This plate is the main floor of a quadcopter's body: arms, legs and battery tray all fasten to it. Measure from its centre, x across and y fore and aft.
- Arms lie on the four diagonals. Each has M3 screws 12 mm to either side of its line, at 78.5 and 56.5 mm out. Leave the line open beyond 87 mm, where a sight hole must be seen.
- Legs stand at x = ±51. Each socket passes through: a round of 25.2 mm, and a rib 14.7 mm wide reaching 15.5 mm toward -y at the right leg, +y at the left. M3 screws on a 24 mm square hold it.
- Tray posts: M3 on 55 x 70 mm.
- Boards: M3 on 30.5 and 45 mm squares.
- A 16 x 8.2 mm battery plug passes through.

Each arm pushes or pulls with 183 N in the plate's plane; each leg brings 28 N and 2.6 N m. Boards must not short on it. We need 400 a year.

The plate must insulate, take many holes in exact places and carry load mostly in its own plane. Phenolic laminate sheet does this, drilled and routed without tooling.

I make it 2 mm thick because the legs also bend it. At an arm, two screws share 183 N, so bearing is 183 / (2 x 3 x 2) = 15 MPa.

The outline is a 135 mm square with its corners cut flat at 82.5 mm. That leaves at least 1.9 mm outside the outer arm holes and keeps the sight holes open. Each leg gets a keyhole: a 25.5 mm round with a 15 mm keyway, 16.5 mm long, just clear of the socket's blend.

M3 holes are 3.2 mm. The larger board pattern gets diagonal slots, which take squares from 38 to 45 mm. Two windows of 49 x 9 mm pass the plug. Strap slots 3 mm wide, two 3.2 mm tie holes, a wire port on each diagonal and openings round the centre complete it.

The model, in CadQuery:

```python
"""Lower plate."""

import math
import cadquery as cq

ARM_ANGLES = (225, 315, 45, 135)
LEG_ANGLES = (0, 180)
LEG_X = 51
THICK_SHEET = 2
M3_CLEAR = 3.2
BODY_W, CORNER_RADIUS, BODY_FILLET = 135, 82.5, 4
ROOT_SCREW_RADIUS, POST_RADIUS, ROOT_SCREW_Y = 78.5, 56.5, 12
PORT_D, PORT_RADIUS = 15, 70.5
HUB_D, PETAL_RADII, PETAL_WEB, PETAL_FILLET = 14, (9, 17.5), 4, 1.5
STACK_SMALL, STACK_SLOT = 30.5, (38, 45)  # flight controller standards: M3 on squares of 30.5 and 45
STRAP_W, SIDE_STRAP_X, SIDE_STRAP_L, END_STRAP_Y, END_STRAP_L = 3, 22.5, 25, 44, 40
WINDOW_L, WINDOW_W, WINDOW_Y, WINDOW_FILLET = 49, 9, 54, 1.5  # an XT60 plug, 16 x 8.2, passes
TIE_HOLE_X = 28.5
LEG_OPENING_D, LEG_OPENING_FILLET = 25.5, 2  # a leg socket's collar and its blend stand in it
RIB_OPENING_W, RIB_OPENING_L = 15, 16.5  # its keyway, for the socket's rib
TRAY_PITCH = (55, 70)
FOOT_PITCH = 24


def corners(pitch_x, pitch_y):
    """The four corners of a centred hole pattern."""
    return [(i * pitch_x / 2, j * pitch_y / 2) for i, j in ((-1, -1), (1, -1), (1, 1), (-1, 1))]


def turned(x, y, angle):
    """The point x, y turned about the origin."""
    a = math.radians(angle)
    return (x * math.cos(a) - y * math.sin(a), x * math.sin(a) + y * math.cos(a))


def arm_pairs(radius):
    """Two points astride each arm, at that radius."""
    return [turned(radius, side * ROOT_SCREW_Y, angle) for angle in ARM_ANGLES for side in (-1, 1)]


ROOT_SCREWS = arm_pairs(ROOT_SCREW_RADIUS)
BODY_POSTS = arm_pairs(POST_RADIUS)
TRAY_POSTS = corners(*TRAY_PITCH)
FOOT_HOLES = corners(FOOT_PITCH, FOOT_PITCH)
FOOT_SCREWS = [turned(LEG_X + x, y, angle) for angle in LEG_ANGLES for x, y in FOOT_HOLES]


def centre_plate():
    """The plate's outline, arm screws, wire ports, strap slots, board patterns and the openings round its centre."""
    petals = (
        cq.Workplane("XY")
        .circle(PETAL_RADII[1])
        .circle(PETAL_RADII[0])
        .extrude(THICK_SHEET)
        .cut(cq.Workplane("XY").rect(BODY_W, PETAL_WEB).extrude(THICK_SHEET))
        .cut(cq.Workplane("XY").rect(PETAL_WEB, BODY_W).extrude(THICK_SHEET))
        .edges("|Z")
        .fillet(PETAL_FILLET)
    )
    diamond = (
        cq.Workplane("XY")
        .rect(2 * CORNER_RADIUS, 2 * CORNER_RADIUS)
        .extrude(THICK_SHEET)
        .rotate((0, 0, 0), (0, 0, 1), 45)
    )
    near, far = (side / math.sqrt(2) for side in STACK_SLOT)
    return (
        cq.Workplane("XY")
        .rect(BODY_W, BODY_W)
        .extrude(THICK_SHEET)
        .intersect(diamond)
        .edges("|Z")
        .fillet(BODY_FILLET)
        .cut(petals)
        .pushPoints([(0, 0)])
        .circle(HUB_D / 2)
        .cutBlind(THICK_SHEET)
        .polarArray(PORT_RADIUS, 45, 360, 4)
        .circle(PORT_D / 2)
        .cutBlind(THICK_SHEET)
        .polarArray((near + far) / 2, 45, 360, 4)
        .slot2D(far - near + M3_CLEAR, M3_CLEAR)
        .cutBlind(THICK_SHEET)
        .pushPoints([(-SIDE_STRAP_X, 0), (SIDE_STRAP_X, 0)])
        .slot2D(SIDE_STRAP_L, STRAP_W, 90)
        .cutBlind(THICK_SHEET)
        .pushPoints([(0, -END_STRAP_Y), (0, END_STRAP_Y)])
        .slot2D(END_STRAP_L, STRAP_W)
        .cutBlind(THICK_SHEET)
        .pushPoints(ROOT_SCREWS + BODY_POSTS + corners(STACK_SMALL, STACK_SMALL))
        .circle(M3_CLEAR / 2)
        .cutBlind(THICK_SHEET)
    )


def leg_opening():
    """A keyhole for a leg socket's collar and rib."""
    rib = (
        cq.Workplane("XY")
        .center(0, -RIB_OPENING_L / 2)
        .rect(RIB_OPENING_W, RIB_OPENING_L)
        .extrude(THICK_SHEET)
    )
    return (
        cq.Workplane("XY")
        .circle(LEG_OPENING_D / 2)
        .extrude(THICK_SHEET)
        .union(rib)
        .edges("|Z")
        .filter(lambda e: abs(abs(e.Center().x) - RIB_OPENING_W / 2) < 0.01)
        .fillet(LEG_OPENING_FILLET)
    )


plate = centre_plate()

opening = leg_opening().translate((LEG_X, 0, 0))
for angle in LEG_ANGLES:
    plate = plate.cut(opening.rotate((0, 0, 0), (0, 0, 1), angle))

# windows for the battery lead
windows = (
    cq.Workplane("XY")
    .pushPoints([(0, -WINDOW_Y), (0, WINDOW_Y)])
    .rect(WINDOW_L, WINDOW_W)
    .extrude(THICK_SHEET)
    .edges("|Z")
    .fillet(WINDOW_FILLET)
)

result = (
    plate.cut(windows)
    .pushPoints(FOOT_SCREWS + TRAY_POSTS + [(-TIE_HOLE_X, 0), (TIE_HOLE_X, 0)])
    .circle(M3_CLEAR / 2)
    .cutBlind(THICK_SHEET)
)
```
